Clean wiping tape, 4 m long, 3.4 mm wide and 0.1 mm thick, is stored on this reel inside a hand tool. It is wound on a bench before it goes in. The reel turns on a 3.0 mm axle between a floor 4.1 mm below the tape's mid-plane and a stop 3.7 mm above it, in a well of 14.5 mm radius. A sprung claw, from 1.9 to 4.0 mm above the mid-plane, presses on the rim at 13.5 to 14 mm radius; it must brake the reel with about 8 N·mm and bar it from turning counter-clockwise, seen from above. The tape's inner end must hold when the supply runs out, and the roll must be visible from above and below. Yearly need: 100,000.

Winding on a bench calls for a flange on each side of the tape, so this is a spool. It is moulded in ABS, with two side cores for the space between the flanges. That space is 3.8 mm wide at the drum and opens slightly outward, so the cores can leave.

The drum is 14 mm across. Four metres of tape then build up to √(7² + 4000 × 0.1 / π) = 13.3 mm radius, just inside the lower flange's 13.5 mm. The upper flange is the ratchet: 28 mm across, with 60 saw teeth 0.5 mm deep for the claw.

Six openings through both flanges show the roll. The tape's end passes up through a slot beside the drum and is melted into a bead on top, which cannot pull back through.

The hub has a 3.2 mm bore and runs almost the full height of the well, so the reel stays upright on its axle.

The model, in FreeCAD:

```python
"""Supply reel. A spool with two flanges, wound before it goes in; the roll shows through their openings"""

import FreeCAD as App
import Part
from FreeCAD import Vector
from math import cos, radians, sin, tan

DRAFT = 0.6
PLAY = 0.1
PAST = 15  # the open rooms of hollow pieces run so far past their mouths
CASE = 5.2
PLATE = 1.1
FLOOR = PLATE - CASE
SUPPLY_R = 7
AXLE_D = 3
TAPE_W = 3.4
ROLL_REST = -TAPE_W / 2 - 0.25
ANCHOR_ANGLE, ANCHOR_W = 30, 0.9
GATE_ROOM = 0.4  # over each gate's vestige
DRUM_WALL, FLANGE, FLANGE_T, REEL_TOP = 1, 1.9, 1.2, -FLOOR - GATE_ROOM - PLAY
HUB_R = AXLE_D / 2 + PLAY + DRUM_WALL
RATCHET_R, RATCHET_TEETH, RATCHET_DEPTH = 14, 60, 0.5
Z = Vector(0, 0, 1)


def polar(r, angle):
    return r * cos(radians(angle)), r * sin(radians(angle))


def rise(run):
    return run * tan(radians(DRAFT))


def post(d, z0, z1):
    """A drafted round post, d across at z0."""
    h = abs(z1 - z0)
    return Part.makeCone(d / 2, d / 2 - rise(h), h, Vector(0, 0, z0), Vector(0, 0, z1 - z0))


def ring(profile):
    """A profile of (radius, z) points, revolved around the axle."""
    points = [Vector(r, 0, z) for r, z in profile]
    return Part.Face(Part.makePolygon(points + points[:1])).revolve(Vector(), Z, 360)


def ratchet(r, teeth, depth):
    """Saw teeth that run free clockwise."""
    tooth = ((r, -0.2), (r, 0), (r - depth, 0))
    return [polar(at, (k + lag) * 360 / teeth) for k in range(teeth) for at, lag in tooth]


def drum_room(drum_r):
    """The inside of a drum."""
    bore, foot, roof = drum_r - DRUM_WALL, ROLL_REST + PLAY, REEL_TOP - DRUM_WALL
    return ring([
        (HUB_R, roof),
        (HUB_R - rise(roof + CASE), -CASE),
        (bore + rise(foot + CASE), -CASE),
        (bore - rise(roof - foot), roof),
    ])


def reel(drum_r):
    """A drum under a ratchet flange. The tape's end comes up through a slot in the flange, and is melted into a bead there"""
    points = [Vector(x, y, FLANGE) for x, y in ratchet(RATCHET_R, RATCHET_TEETH, RATCHET_DEPTH)]
    flange = Part.Face(Part.makePolygon(points + points[:1])).extrude(Vector(0, 0, FLANGE_T))
    slot_l = TAPE_W + 2 * PLAY
    slot = Part.makeBox(ANCHOR_W, slot_l, FLANGE_T, Vector(drum_r + PLAY, -slot_l / 2, FLANGE))
    return (
        flange.cut(slot.rotated(Vector(), Z, ANCHOR_ANGLE))
        .fuse(post(2 * drum_r, FLANGE, REEL_TOP))
        .fuse(post(2 * drum_r, FLANGE, ROLL_REST + PLAY))
        .cut(Part.makeCylinder(HUB_R, 2 * FLANGE, Vector(0, 0, -FLANGE)))
    )


def tape_room():
    """Between the supply reel's flanges, which open a little toward their rims."""
    far, wide = SUPPLY_R + 2 * PAST, FLANGE + 1
    return ring([(SUPPLY_R, -FLANGE), (far, -wide), (far, wide), (SUPPLY_R, FLANGE)])


opening_l, opening_w = RATCHET_R - SUPPLY_R - 3, 5
opening = Part.makeBox(
    opening_l,
    opening_w,
    2 * CASE,
    Vector((SUPPLY_R + RATCHET_R - 1) / 2 - opening_l / 2, -opening_w / 2, -CASE),
)
uprights = [e for e in opening.Edges if e.BoundBox.ZLength > CASE]
opening = opening.makeFillet(1.5, uprights)
openings = [opening.rotated(Vector(), Z, k * 60) for k in range(6)]

result = (
    post(2 * SUPPLY_R, 0, -FLANGE)
    .fuse(post(2 * (RATCHET_R - RATCHET_DEPTH), -FLANGE, -FLANGE - FLANGE_T))
    .cut(post(2 * HUB_R, -CASE, CASE))
    .fuse(reel(SUPPLY_R))
    .cut(drum_room(SUPPLY_R))
    .fuse(post(2 * HUB_R, REEL_TOP, FLOOR + PLAY))
    .cut(Part.makeCylinder(HUB_R - DRUM_WALL, 2 * CASE, Vector(0, 0, -CASE)))
    .cut(openings)
    .cut(tape_room())
    .removeSplitter()
)
Part.show(result)
```
